The elbow of a printed robot arm swings on this part. It is fixed in the plastic forearm side and turns in two bearings in the upper arm. All positions count from the arm's middle plane.

- Plastic hubs grip it from 22 to 56 mm on both sides, in holes reamed to 4.97 mm. Between them it is free.
- Bearings: 5 mm bore, from 56 to 61 mm on both sides, a push fit.
- Caps over the ends leave room up to 64.2 mm.
- Load: up to 220 N across one bearing when the belt drive stalls. The joint swings slowly through ±97°.
- It is pushed in from one end, through the two walls of the forearm side, which grip it from 22 to 34 mm. The outer hubs and then the bearings go on over its ends.
- Should its grip loosen, it must not wander out of a bearing.
- 30 a year.

A plain rod does this job: 5 mm in diameter and 128 mm long, cut from ground, hardened shaft steel. Rod sold to h6 already fits both the bearings and the reamed holes, so only the ends are machined.

The length lets the ends stand 3 mm beyond the bearings, 0.2 mm short of each cap. If the plastic's grip loosens, the caps stop the shaft while both bearings are still fully on it.

The load acts at the bearing's middle, 2.5 mm from the hub. The bending stress is 220 x 2.5 / 12.3 = 45 MPa. If the plastic yields and grips only 5 mm deeper, it rises to about 135 MPa, still low for this steel.

A 0.4 mm chamfer at each end leads the shaft into the tight holes without shaving them. There is no groove or flat, since the press fit holds it.

The part in CadQuery (millimetres):

```python
"""Elbow shaft. It lies along Z from one end at z = 0; the arm's middle plane is at z = 64."""

import cadquery as cq

SHAFT_D = 5
SHAFT_CHAMFER = 0.4
ELBOW_SHAFT = 128

result = (
    cq.Workplane("XY")
    .circle(SHAFT_D / 2)
    .extrude(ELBOW_SHAFT)
    .faces("<Z or >Z")
    .edges()
    .chamfer(SHAFT_CHAMFER)
)
```
